- Joins the left end of a moving beam to its carriage and carries the motor that drives the head along it.
- Datum: the beam's axis at its end face. The beam is a 20 x 20 mm slotted bar with a rail on top, ending 37.5 mm inboard.
- Motor: NEMA 17, shaft down, 42 mm beyond the datum. Its pulley, 16 mm across, runs level with the beam's axis, 20 mm from the motor's face.
- Carriage: a flat top 10 mm below the axis and 42 mm wide. M5 threads lie in its outer wall, 12 mm beyond the datum, at 26 and 52 mm below the axis, and in its rear face, 31 mm inboard and 15.5 mm below.
- A cable tray rests 8.5 mm below the axis, with M3 screws 46 and 62 mm behind it, 2 mm beyond the datum.
- The belt is 6 mm wide. Its two strands run in the beam's side slots, 6.1 to 7.5 mm either side of the axis, and pull the shaft inward with up to 150 N.
- One a machine, 100 a year.

One print does three jobs here, which saves joints between beam, carriage and motor. PETG suits 100 a year, and printed on its top the layers lie along the belt's pull.

The beam's end sits in a pocket with 0.3 mm of side play, held by two M5 screws into its top slot. A 7 mm skirt runs down the carriage's outer wall to both threads, and a tab behind takes the third. Screws in two directions keep the beam square to the carriage.

The motor stands on top, and its pulley drops through a 22.4 mm bore. Screws from below clamp a 6 mm seat. Beside the bore remain two strips of about 9.8 x 22 mm; 150 N pulls through them slightly off centre, giving about 1 MPa. That is low enough for plastic warmed by a motor. The underside tapers toward the outer end, where less depth is needed. An arm to the rear holds two inserts for the tray.

The part in build123d (millimetres):

```python
"""X motor mount. The brief's datum, the beam's axis at its end face, lies at (-10, 0, 244); -x is outward, +y to the rear, +z up."""

from build123d import *

BAR, BAR_LENGTH = 20, 600  # 2020 V-slot profile, slot 6
FACE, END = BAR / 2, BAR_LENGTH / 2
SIDE_X = END - FACE
Z_UPPER = 200
Z_BEAM = 244
PLAY, LEAD_IN = 0.3, 0.8  # a side, round a bar in its printed socket; the chamfer at the socket's mouth
SEAT = 7  # wall under the head of an M5 x 12 that goes into a slot nut
BLOCK_TOP = 13
NEMA17 = dict(side=42.3, holes=31, thread=3, depth=4.5)  # NEMA 17 motor face
PILOT_D = 22
MOTOR_PLATE = 6
X_MOTOR_OUT = 42
LUG_OUT = 20
WALL_OUT = 22
Z_Y_BLOCK = Z_UPPER + FACE + BLOCK_TOP
TAB_SCREW = (-21, 228.5)
MOUNT_HALF, MOUNT_IN, Z_MOUNT = 21, -27, Z_BEAM + LUG_OUT
MOUNT_SCREWS, SKIRT_SCREWS, SKIRT_OUT = (0, -20), (192, 218), 29
END_HOLE = 6
END_HOLES = 8
X_CHAIN_Y = 54
X_CHAIN_START = -308
TRAY_Y = (33, 79)
Z_TRAY = 235.5
TRAY_SCREW_X = -X_CHAIN_START - END_HOLE
CLEAR = {2.2: 2.4, 2.5: 2.9, 2.9: 3.2, 3: 3.4, 5: 5.5}
HEAD_ROOM = {2.5: 5.2, 3: 6.4, 5: 10.2}
INSERT = {3: 4, 5: 6}  # length of the heat-set inserts
RIGHT = (1, 0, 0)
REAR = (0, 1, 0)
UP = (0, 0, 1)
DOWN = (0, 0, -1)
BASE = (Align.CENTER, Align.CENTER, Align.MIN)
CUT = Mode.SUBTRACT
BOTH = (-1, 1)


def span(half, middle=0):
    return middle - half, middle + half


def corners(across, along=None):
    return [(i * across / 2, j * (along or across) / 2) for i in BOTH for j in BOTH]


def block(xs, ys, zs, mode=Mode.ADD):
    with Locations(tuple(sum(v) / 2 for v in (xs, ys, zs))):
        Box(*(abs(v[1] - v[0]) for v in (xs, ys, zs)), mode=mode)


def boss(d, start, way, length, mode=Mode.ADD):
    with Locations(Plane(start, z_dir=way)):
        Cylinder(d / 2, length, align=BASE, mode=mode)


def hole(d, start, way, depth):
    boss(d, start, way, depth, CUT)


def outline(points, plane=Plane.XY):
    """A sketch through (u, v) or (u, v, corner radius)."""
    with BuildSketch(plane) as sketch:
        Polygon(*[p[:2] for p in points], align=None)
        for u, v, radius in (p for p in points if len(p) == 3):
            fillet(sketch.vertices().sort_by_distance((u, v, 0))[0], radius)
    return sketch.sketch


def prism(way, points, between, mode=Mode.ADD, bevel=0):
    """An outline extruded along x (points are y, z), y (x, z) or z (x, y); bevel breaks the edges of both end faces."""
    low, high = sorted(between)
    plane = {RIGHT: Plane.YZ.offset(low), REAR: Plane.XZ.offset(-low), UP: Plane.XY.offset(low)}[way]
    solid = extrude(outline(points, plane), high - low, dir=way, mode=Mode.PRIVATE).solid()
    if bevel:
        faces = solid.faces().sort_by(Axis((0, 0, 0), way))
        solid = solid.chamfer(bevel, None, faces[0].edges() + faces[-1].edges())
    add(solid, mode=mode)


def screw_hole(size, seat, out, grip, room=0):
    """A clearance hole under the head's seat, and a counterbore over it."""
    hole(CLEAR[size], seat, -Vector(out), grip)
    if room:
        hole(HEAD_ROOM[size], seat, out, room)


def countersink(d, mouth, way, size=0.5):
    with Locations(Plane(mouth, z_dir=way)):
        Cone(d / 2 + size, d / 2, size, align=BASE, mode=CUT)


def insert_hole(size, mouth, way):
    hole(size + 1, mouth, way, INSERT[size] + 2)
    countersink(size + 1, mouth, way, 0.3)


def socket_mouth(middle, way, high=BAR + PLAY):
    """The lead-in of a bar's socket."""
    with BuildSketch(Plane(middle, x_dir=UP, z_dir=way)) as sketch:
        Rectangle(high + 2 * LEAD_IN, BAR + 2 * (PLAY + LEAD_IN))
    extrude(sketch.sketch, LEAD_IN, dir=way, taper=45, mode=CUT)


def belt_tunnels(way, between, middle, z):
    """The ways of a belt's two strands through the wall behind a bar's end."""
    for side in BOTH:
        across = (middle + side * 4.6, middle + side * 9)
        block(*((across, between) if way == REAR else (between, across)), span(4, z), CUT)


def beam_saddle(side):
    """The beam's pocket, the skirt and the tab on the carriage, and the arm for the cable tray; side is -1 at the beam's left end."""
    under = Z_BEAM - FACE
    prism(RIGHT, [(-12, 184, 4), (12, 184, 4), (12, 222), (MOUNT_HALF - 1, under), (MOUNT_HALF - 1, under + 3), (1 - MOUNT_HALF, under + 3), (1 - MOUNT_HALF, under), (-12, 222)],
          (side * WALL_OUT, side * SKIRT_OUT))
    prism(RIGHT, [(MOUNT_HALF - 2, under), (MOUNT_HALF + 1, under), (MOUNT_HALF + 1, 230), (72, 230), (72, Z_TRAY), (TRAY_Y[0] - 1, Z_TRAY), (TRAY_Y[0] - 1, 242), (MOUNT_HALF - 2, 256)],
          (side * -6, side * 19))
    prism(RIGHT, [(MOUNT_HALF, Z_Y_BLOCK), (MOUNT_HALF + SEAT, Z_Y_BLOCK), (MOUNT_HALF + SEAT, 242), (MOUNT_HALF - 2, 256), (MOUNT_HALF - 2, under), (MOUNT_HALF, under)], (side * MOUNT_IN, side * -15.5))
    screw_hole(5, (side * TAB_SCREW[0], MOUNT_HALF + SEAT, TAB_SCREW[1]), REAR, SEAT)
    block((side * MOUNT_IN, side * (FACE + PLAY)), span(FACE + PLAY), (under, Z_BEAM + FACE), CUT)
    socket_mouth((side * MOUNT_IN, 0, Z_BEAM - PLAY / 2), (side, 0, 0))
    for x in MOUNT_SCREWS:
        screw_hole(5, (side * x, 0, Z_BEAM + FACE + SEAT), UP, SEAT, FACE)
    for z in SKIRT_SCREWS:
        screw_hole(5, (side * SKIRT_OUT, 0, z), (side, 0, 0), SKIRT_OUT - WALL_OUT)
    for y in span(END_HOLES, X_CHAIN_Y):
        insert_hole(3, (side * (TRAY_SCREW_X - SIDE_X), y, Z_TRAY), DOWN)


motor = -FACE - X_MOTOR_OUT
with BuildPart() as mount:
    prism(REAR, [(-MOUNT_IN, Z_BEAM - FACE), (-MOUNT_IN, Z_MOUNT, 3), (motor - 22, Z_MOUNT), (motor - 22, 254), (motor + 8, 237), (-SKIRT_OUT, Z_BEAM - FACE)], span(MOUNT_HALF), bevel=1)
    beam_saddle(-1)
    hole(PILOT_D + 0.4, (motor, 0, Z_MOUNT), DOWN, 40)
    countersink(PILOT_D + 0.4, (motor, 0, Z_MOUNT), DOWN)
    belt_tunnels(RIGHT, (motor, -FACE), 0, Z_BEAM)
    for x, y in corners(NEMA17["holes"]):
        screw_hole(3, (motor + x, y, Z_MOUNT - MOTOR_PLATE), DOWN, MOTOR_PLATE, 24)

result = mount.part
```
